This rail joins the front and rear posts of a soldering machine's frame at deck height, 820 mm apart, and one design must serve the left and right sides; 80 are needed a year. Measured from its middle and its outer face, it takes an M5 door pivot on top, 388 mm toward the rear and 10 mm in. Door catches also sit on top, with M4 screws at ±38 and ±72 mm, 27 mm in, and a panel below has M5 screws at 0 and ±300 mm, 20 mm in. An angle 660 mm long is fixed along the lowest 20 mm of the inner face and brings half the weight of the machine's base, about 550 N, acting 60 mm inboard of the rail's middle.

The load hangs beside the rail, so it twists as well as bends, and a closed section suits that. I take 50 × 40 mm steel tube with a 3 mm wall, upright, sawn to 820 mm and drilled. Bending gives 550 × 820 / 8 = 56,400 N mm on a section modulus of about 6,200 mm³ at the panel's middle hole, or 9 MPa, with a sag near 0.1 mm.

Nobody can hold a nut inside the tube, so every thread is a blind rivet nut. Its hole is 7.1 mm for M5 and 6.1 mm for M4, countersunk 1 mm deep so that the collar lies flush.

Left and right rails are turned end for end. I therefore put a pivot hole at both ends, at ±388 mm, and keep the other holes symmetrical. One spare hole a rail costs less than a second part number.

The model, in build123d:

```python
"""Side deck rail. The origin is the middle of the tube: x runs along it, y = 20 is its outer face and z points up."""

from functools import cache
from build123d import *

def both(size, middle=0):
    return (middle - size, middle + size)


def row(pitch, count, middle=0):
    return [middle + pitch * (k - (count - 1) / 2) for k in range(count)]


def grid(firsts, seconds):
    return [(a, b) for a in firsts for b in seconds]


RIVET_NUT_HOLE = {4: 6.1, 5: 7.1}
DEPTH = 900
TUBE_W, TUBE_H, TUBE_WALL = 40, 50, 3
BAY_D = DEPTH - 2 * TUBE_W
PANEL_SCREWS = row(300, 3)
PIVOT_SEAM = 4
DOOR_T = 20
PIVOT_IN = 18
PIVOT_DEEP = 10
CATCH_FROM_MID = 55
CATCH_HOLES = both(17)
CATCH_D = 14
CUT = Mode.SUBTRACT
WAYS = {"+x": (1, 0, 0), "-x": (-1, 0, 0), "+y": (0, 1, 0), "-y": (0, -1, 0), "+z": (0, 0, 1), "-z": (0, 0, -1)}


def at(origin, x="+x", z="+z"):
    """A place whose own x and z point the ways given."""
    return Location(Plane(origin, x_dir=WAYS[x], z_dir=WAYS[z]))


def spots(way, level, points):
    """Places on the face at that level which looks that way; points hold the other two coordinates, in the order x, y, z."""
    k = "xyz".index(way[1])
    return [at((*p[:k], level, *p[k:]), "+y" if k == 0 else "+x", way) for p in points]


def moved(points, by):
    return [(a + by[0], b + by[1]) for a, b in points]


def each(middles, points):
    return [p for middle in middles for p in moved(points, middle)]


@cache
def turned(*profile):
    """The solid that an outline of (radius, z) sweeps about z."""
    with BuildPart() as solid:
        with BuildSketch(Plane.XZ):
            Polygon(*profile, align=None)
        revolve(axis=Axis.Z)
    return solid.part


def pattern(solid, places, mode=Mode.ADD):
    with Locations(*places):
        add(solid, mode=mode)


def tube(length):
    """Frame tube along x, its wide faces toward y."""
    with BuildSketch(Plane.YZ) as section:
        RectangleRounded(TUBE_W, TUBE_H, TUBE_WALL)
        Rectangle(TUBE_W - 2 * TUBE_WALL, TUBE_H - 2 * TUBE_WALL, mode=CUT)
    extrude(section.sketch, amount=length / 2, both=True)


def nut_holes(way, points, m):
    """For countersunk rivet nuts, in the tube's wall that looks that way."""
    r, level = RIVET_NUT_HOLE[m] / 2, (TUBE_H if way[1] == "z" else TUBE_W) / 2 * (1 if way[0] == "+" else -1)
    pattern(turned((0, 0), (r + 1, 0), (r, -1), (r, -TUBE_WALL), (0, -TUBE_WALL)), spots(way, level, points), CUT)


PANEL_NUTS = grid(PANEL_SCREWS, (0,))
PIVOT_OFF = TUBE_W / 2 - PIVOT_DEEP
CATCH_OFF = TUBE_W / 2 - DOOR_T - CATCH_D / 2
PIVOT_NUTS = grid(both(BAY_D / 2 - PIVOT_SEAM - PIVOT_IN), (PIVOT_OFF,))  # one at each end, so that a rail serves on either side
CATCH_NUTS = each(grid(both(CATCH_FROM_MID), (CATCH_OFF,)), grid(CATCH_HOLES, (0,)))

with BuildPart() as rail:
    tube(BAY_D)
    nut_holes("+z", PIVOT_NUTS, 5)
    nut_holes("+z", CATCH_NUTS, 4)
    nut_holes("-z", PANEL_NUTS, 5)

result = rail.part
```
